- Purpose: tie the two hip yokes of a desktop walking robot into one pelvis, and carry the torso's tray.
- Coordinates in mm from the midpoint between the hip axes: x left, y back, z up.
- Yokes, from below: 1 mm webs with their upper face at z 16.5, from x ±3 to ±23, flat within y ±17.1. Ø2.2 holes at x ±8 and ±18, y ±13.5.
- Tray, from above: 1 mm floor, flat over the whole joint, underside at z 18.5. Ø2.2 holes at (±14.5, ±8.5).
- The leg blocks swing up past the webs' outer edges, which are cut back to x ±20.5. Stay within that.
- Load: hip roll drive at stall, 0.22 N m about y.
- Indoors, dry; 500 needed yearly.

Three sheets are screwed to this piece, the two webs from below and the tray from above, and all must lie flat on it. It is therefore a flat plate with twelve M2 threads, laser-cut from 5052-H32 and tapped.

The 2 mm thickness fills the space between the webs and the tray, and suits the threads. An M2 x 2.5 screw through a 1 mm sheet enters 1.5 mm, nearly four turns, and ends 0.5 mm short of the far face, so no tip lifts the other sheet.

Strength does not decide. Across the row of holes at x 8 the section is 34.2 - 2 x 2 = 30.2 wide, and 220 N mm gives 220 / (30.2 x 2² / 6) = 11 MPa.

The plate is 41 wide, which ends it at x ±20.5, level with the cut-back webs, so the leg blocks can swing past. Its depth of 34.2 covers the flat of the webs and stops where their bends begin. The corners have 2 mm radii.

The model, in CadQuery:

```python
"""Pelvis plate. Ties the two hip yokes together; their screws and the tray's end inside it"""

import cadquery as cq

T, BEND_R = 1.0, 1.0
TAPPED = 2.0
PLAY = 0.1
SERVO_W = 11.8
SERVO_H = 24.0
SERVO_END = SERVO_W / 2                 # output axis to the near end
POCKET = SERVO_H + 1.0
HORN_FACE = 8.1
SPACER_H = 2.0
PIVOT_GAP = SPACER_H + PLAY
SPAN = PIVOT_GAP + T + POCKET + HORN_FACE
CHEEK = SPAN / 2                        # middle to a cheek's inner face
YOKE_H = 16.5
YOKE_W = 20.0
YOKE_OFFSET = 6.0
YOKE_RELIEF = 2.5                       # in the web, for the hip block at 60 degrees
YOKE_SCREWS = [(x, y) for x in (-5.0, 5.0) for y in (-13.5, 13.5)]
HIP_X = 19.0
SHOULDER_Y = -1.5
PELVIS_T = 2.0
PARTITION_Y = SHOULDER_Y - SERVO_END - PLAY - T
PELVIS_SCREWS = [(x, y) for x in (-14.5, 14.5) for y in (PARTITION_Y, -PARTITION_Y)]

HIP_SCREWS = [(s * (HIP_X - YOKE_OFFSET + x), y) for s in (1, -1) for x, y in YOKE_SCREWS]

result = (
    cq.Workplane("XY", origin=(0, 0, YOKE_H))
    .rect(2 * (HIP_X - YOKE_OFFSET - YOKE_RELIEF) + YOKE_W, 2 * (CHEEK - BEND_R))
    .extrude(PELVIS_T)
    .edges("|Z")
    .fillet(2)
    .faces(">Z")
    .workplane(origin=(0, 0, 0))
    .pushPoints(HIP_SCREWS + PELVIS_SCREWS)
    .hole(TAPPED)
)
```
